When a warehouse robot fails, a crane picks it up, laden to 185 kg, by one pin at the centre of its top. This piece takes the pull from the pin to two hanger plates at the robot's sides. The pin has a shoulder that seats on top and an M12 stem that goes down through the piece to a nut below. The hanger plates are 5 mm thick, their inner faces are 407 mm apart, and each has two holes for M8 screws, 10 mm either side of the middle. Between cap and lid sheet there are 61 mm of height, and electrical contacts leave 70 mm to each side; 400 robots are built a year.

It is a beam loaded in the middle and held at its ends. I saw it from 6061 flat bar, 40 mm wide and 30 mm high, 407 mm long.

The weakest section is at the 13 mm hole for the stem, where 27 mm of width remain. Half the weight, 907 N, acts 206 mm away at the middle of a hanger plate: 187 N m. Over 27 × 30² / 6 = 4,050 mm³ that is 46 MPa, about a fifth of the yield strength. The sag is about 0.4 mm.

The height is well within the room, and the width keeps far from the contacts.

Each end face has two M8 threads, 22 mm deep, so the hanger plates bolt flat against it and the clamped joint carries the load by friction. Sawn ends are good enough for that.

The model, in CadQuery:

```python
"""Lifting yoke."""

import cadquery as cq

CAVITY_Y = 230
WALL_OUT = -10
CAM_W = -11
CAM_T = 6
YOKE = (40, 30)
KEEPER_T = 5
KEEPER_SCREWS = (-10, 10)
YOKE_HALF = CAVITY_Y + WALL_OUT + CAM_W - (CAM_T + KEEPER_T) / 2
PITCH = {3: 0.5, 4: 0.7, 5: 0.8, 6: 1, 8: 1.25, 10: 1.5, 12: 1.75}
CLEAR = {3: 3.4, 4: 4.5, 5: 5.5, 6: 6.6, 8: 8.5, 12: 13}


def blind_threads(body, face, m, depth, points):
    return (
        body.faces(face)
        .workplane(origin=(0, 0, 0))
        .pushPoints(points)
        .cboreHole(m - PITCH[m], m, depth, depth + 4 * PITCH[m])
    )


def make_yoke():
    yoke = (
        cq.Workplane("XY")
        .box(YOKE[0], 2 * YOKE_HALF, YOKE[1])
        .faces(">Z")
        .workplane(origin=(0, 0, 0))
        .hole(CLEAR[12])
    )
    for end in ("<Y", ">Y"):
        yoke = blind_threads(yoke, end, 8, 22, [(x, 0) for x in KEEPER_SCREWS])
    return yoke


result = make_yoke()
```
